We need the hook for a hand-hoisting pulley block. It hangs the block from an eye or sling up to 16 mm thick, or carries the load when the block is inverted.

Take the top face of the crosshead as datum. The crosshead is 11.1 mm thick, with a 12 mm bore countersunk to 13.6 mm at the top. Below it come a 1 mm thrust washer (10.2 mm bore) and a round nut, M10 × 1.25 and 8 mm high. The nut's lower end has a slot 2.8 wide and 3.6 deep for a 2.5 × 14 mm spring pin. The hook must turn freely, with 0.8 to 1.5 mm of end play, and must not drop through when unloaded.

The top of a fixed tube lies 23 mm below the datum. Above the datum you have 90 mm. The pull is 1,820 N along the bore's axis, with no set at 3,640 N. Used outdoors; 10,000 a year.

The load must hang in line with the bore, so the seat lies on the shank's axis, 55 mm above the collar's underside. At 3,640 N the back of the hook sees about 3,640 × 21 mm = 76 Nm. That calls for a forging in C45, quenched and tempered. I estimate 240 MPa at the inner edge, to be proved by test.

The section puts metal where the tension is: a round bead of about 12 mm inside, which is also kind to slings, and a 6 mm rib behind it. It is 20.5 mm deep at the back. All of it parts on one plane. The mouth is 18.6 mm, and the tip turns outwards. Left open, the mouth would let a slack sling slip out and drop the load, so every hook gets a sprung latch of stainless steel that shuts against the inside of the tip. A small lug below the mouth is drilled 3 mm for its pin, with the hole's centre 3.7 mm from the neck to leave room for the latch's ears. The latch is a separate piece. It must reach 24 mm from the pin's centre: that overlaps the tip by 1.8 mm and swings 0.5 mm clear of a 16 mm eye on the seat. Pressed back, it may take up 4 mm of the 21 mm between tip and back, which still lets 16 mm in.

A 16 mm collar stops the hook dropping through. The 11.8 mm shank meets it in a 0.8 mm radius, which the countersink clears. A round undercut ends the thread at 8 mm diameter, where the pull gives 3,640 / 50.3 = 72 MPa. A 2.5 mm cross hole takes the pin.

The model, in build123d:

```python
"""Hook. z = 0 is the collar's underside, 1 mm above the crosshead's top face when the hook is loaded; z points up."""

from math import cos, pi, radians, sin
from build123d import *

CROSS_T = 7 / 16 * IN
CROSS_BORE = 12
HOOK_ROWS = [
    ((6, 4), (-6, 4), 11.5),
    ((5.5, 9.5), (-7.5, 9), 12.5),
    ((4, 16), (-12, 13), 12),
    ((1, 22), (-18.5, 16.5), 12),
    ((-4, 28), (-25.5, 23), 12),
    ((-9.5, 35), (-30.5, 32), 12),
    ((-11.5, 41.5), (-32, 42.5), 12),
    ((-10.5, 48), (-28.5, 55), 12),
    ((-6, 53), (-18, 67), 12),
    ((0, 55), (0, 73), 12),
    ((5, 53.5), (15.5, 68), 11.5),
    ((8.5, 48.5), (24, 57), 11),
    ((11.5, 43), (25.5, 48), 10),
    ((15, 38), (26, 44), 9.5),
    ((19.5, 34.5), (27, 41.5), 8.5),
    ((24.5, 32.5), (28, 39.5), 7.5),
]
RIB_T, TIP_L = 6, 3.5
LUG, LUG_T, LUG_EDGE, FORGE_DRAFT = [(-1, 22.5), (13.5, 17), (5, 6), (-1, 7)], 5, 1.5, 7
LATCH_HOLE, LATCH_X, LATCH_Z = 3, 8, 15.5  # through the lug, for the pin of a sprung latch
COLLAR_D, COLLAR_H, COLLAR_CONE = 16, 6.5, 2.5
SHANK_D, JOURNAL_L, SHANK_ROOT = CROSS_BORE - 0.2, 9, 0.8
THREAD_D = 10
THREAD_TIP = 0.8
RELIEF_D, RELIEF_R = 8, 1.5  # a round undercut
THREAD_AT = JOURNAL_L + RELIEF_R + (RELIEF_R**2 - (RELIEF_R - (THREAD_D - RELIEF_D) / 2) ** 2) ** 0.5
SWIVEL_PLAY = 1  # oil that is put under the collar runs down the shank to the washer
HOOK_NUT_H = 8
WASHER_T = 1
SLOT_DEPTH = 3.6
LOCK_PIN_D = 2.5
NUT_AT = SWIVEL_PLAY + CROSS_T + WASHER_T  # below the collar
LOCK_PIN_AT = NUT_AT + HOOK_NUT_H - SLOT_DEPTH / 2
SHANK_L = LOCK_PIN_AT + LOCK_PIN_D


def shoulder(piece):
    """The edge where a shank meets its head, on z = 0."""
    return piece.edges().filter_by(GeomType.CIRCLE).filter_by_position(Axis.Z, -0.1, 0.1).sort_by(SortBy.RADIUS)[0]


def hook_section(inner, outer, bead):
    """A round bead at the inner edge, blended into a flat, round-edged rib that runs to the outer edge."""
    a, b = (Vector(x, 0, z) for x, z in (inner, outer))
    r, t, depth = bead / 2, RIB_T / 2, (b - a).length
    plane = Plane(a, x_dir=b - a, z_dir=(b - a).cross(Vector(0, 1, 0)))
    back = []
    for k in range(12):
        u = r + (depth - r) * sin(k * pi / 24)
        of_bead, of_rib = max(r**2 - (u - r) ** 2, 0), t**2 - max(u + t - depth, 0) ** 2
        back.append((u, (of_bead**3 + of_rib**3) ** (1 / 6)))
    with BuildSketch(plane) as section:
        with BuildLine():
            ThreePointArc(back[0], (0, 0), (r, -back[0][1]))
            for way in (1, -1):
                add(Edge.make_spline([(u, way * h) for u, h in back] + [(depth, 0)], parameters=list(range(13))))
        make_face()
    return section.sketch


def hook_body():
    """The hook as forged above its collar; the dies part on y = 0."""
    with BuildPart() as lug:
        with BuildSketch(Plane.XZ) as outline:
            Polygon(*LUG[::-1], align=None)
            fillet(outline.vertices().sort_by(Axis.X)[-1], LUG_EDGE + 0.5)
        extrude(amount=LUG_T / 2, taper=FORGE_DRAFT)
        fillet(lug.faces().sort_by(Axis.Y)[0].edges(), LUG_EDGE)
        mirror(about=Plane.XZ)
    sections = [hook_section(*row) for row in HOOK_ROWS]
    last = sections[-1].face()
    centre, ahead = last.center(), last.normal_at() * -TIP_L
    sections += [Pos(ahead * sin(radians(a))) * scale(last, cos(radians(a)), about=centre) for a in (25, 50, 75)]
    with BuildPart() as body:
        loft([*sections, Vertex(centre + ahead)])
        add(lug.part)
        with BuildSketch(Plane.XZ) as collar:
            Polygon((0, 0), (COLLAR_D / 2, 0), (COLLAR_D / 2, COLLAR_H), (COLLAR_D / 2 - 1.5 * COLLAR_CONE, COLLAR_H + COLLAR_CONE), (0, COLLAR_H + COLLAR_CONE), align=None)
            fillet(collar.vertices().sort_by_distance((COLLAR_D / 2, COLLAR_H, 0))[0], LUG_EDGE)
        revolve(axis=Axis.Z)
    return body.part


r, neck, body = THREAD_D / 2, RELIEF_D / 2, hook_body()
with BuildPart() as hook:
    add(body)
    with BuildSketch(Plane.XZ):
        with BuildLine():
            Polyline((r, -THREAD_AT), (r, THREAD_TIP - SHANK_L), (r - THREAD_TIP, -SHANK_L), (0, -SHANK_L), (0, 0),
                     (SHANK_D / 2, 0), (SHANK_D / 2, -JOURNAL_L), (neck + RELIEF_R, -JOURNAL_L))
            ThreePointArc((neck + RELIEF_R, -JOURNAL_L), (neck, -JOURNAL_L - RELIEF_R), (r, -THREAD_AT))
        make_face()
    revolve(axis=Axis.Z)
    fillet(shoulder(hook), SHANK_ROOT)
    with Locations((0, 0, -LOCK_PIN_AT)):
        Cylinder(LOCK_PIN_D / 2, SHANK_D, rotation=(0, 90, 0), mode=Mode.SUBTRACT)
    with Locations((LATCH_X, 0, LATCH_Z)):
        Cylinder(LATCH_HOLE / 2, LUG_T + 1, rotation=(90, 0, 0), mode=Mode.SUBTRACT)

result = hook.part
```
